- One layer of a 160 mm long rotor core in a six-pole motor; it carries magnets and their flux, which is nearly steady.
- Datum: shaft axis, with 0° at the key.
- Shaft: knurled seat, 52.04 mm. The key is 12 wide and its top lies at radius 29.
- Magnets: inner radius 40.5, each covering 52°, centred at 0°, 60° and so on. They are glued, and must be placed by feel and not creep round.
- Torque: 52 Nm peak, both ways, at up to 2,000 rpm.
- Temperature: about 100 °C.
- Quantity: 3,000 cores a year.

A steady field causes few eddy currents, so the core needs neither thin sheet nor electrical steel. Plain DC01, 2 mm thick, makes the stack in 80 layers. A progressive die cuts keyway, bore and outline in one pass of the strip, which a turned core would need broaching and milling for.

The sheet is 81 mm across, to match the magnets, with a 52 mm bore that presses on the knurl. The keyway reaches radius 29.3, clear of the key's top by 0.3 mm, and leaves 11 mm of steel above it for the flux.

Six noses stand between the magnets, 5.4 mm wide and 2 mm high. The gap there is 2 × 40.5 × sin 4° = 5.65 mm, so each magnet has about 0.1 mm of play on each side. The noses place the magnets during gluing and stop them from creeping if the glue lets go.

CAD program (OpenSCAD, mm):

```openscad
// Rotor sheet.

$fn = 360;

POLES = 6;
ROTOR_SEAT_D = 52;
CORE_D = 81;
ROTOR_SHEET = 2;
ROTOR_KEY = [12, 8, 140, 5];  // DIN 6885 A: width, height, length, depth of its seat in the shaft; a north pole lies over it
NOSE_W = 5.4;  // between the magnets
NOSE_H = 2;
NOSE_R = 0.6;

KEY_TOP = ROTOR_SEAT_D / 2 - ROTOR_KEY[3] + ROTOR_KEY[1] + 0.3;
KEYWAY_W = ROTOR_KEY[0] + 2 * 0.03;
KEYWAY_R = 0.5;

module keyway() {
    hull() {
        translate([ROTOR_SEAT_D / 2 - 2, -KEYWAY_W / 2])
            square([1, KEYWAY_W]);
        for (side = [-1, 1])
            translate([KEY_TOP - KEYWAY_R, side * (KEYWAY_W / 2 - KEYWAY_R)])
                circle(KEYWAY_R);
    }
}

module nose() {
    offset(r = NOSE_R)
        square([2 * (NOSE_H - NOSE_R), NOSE_W - 2 * NOSE_R], center = true);
}

linear_extrude(ROTOR_SHEET)
    difference() {
        union() {
            circle(d = CORE_D);
            for (i = [0 : POLES - 1])
                rotate((i + 0.5) * 360 / POLES)
                    translate([CORE_D / 2, 0])
                        nose();
        }
        circle(d = ROTOR_SEAT_D);
        keyway();
    }
```
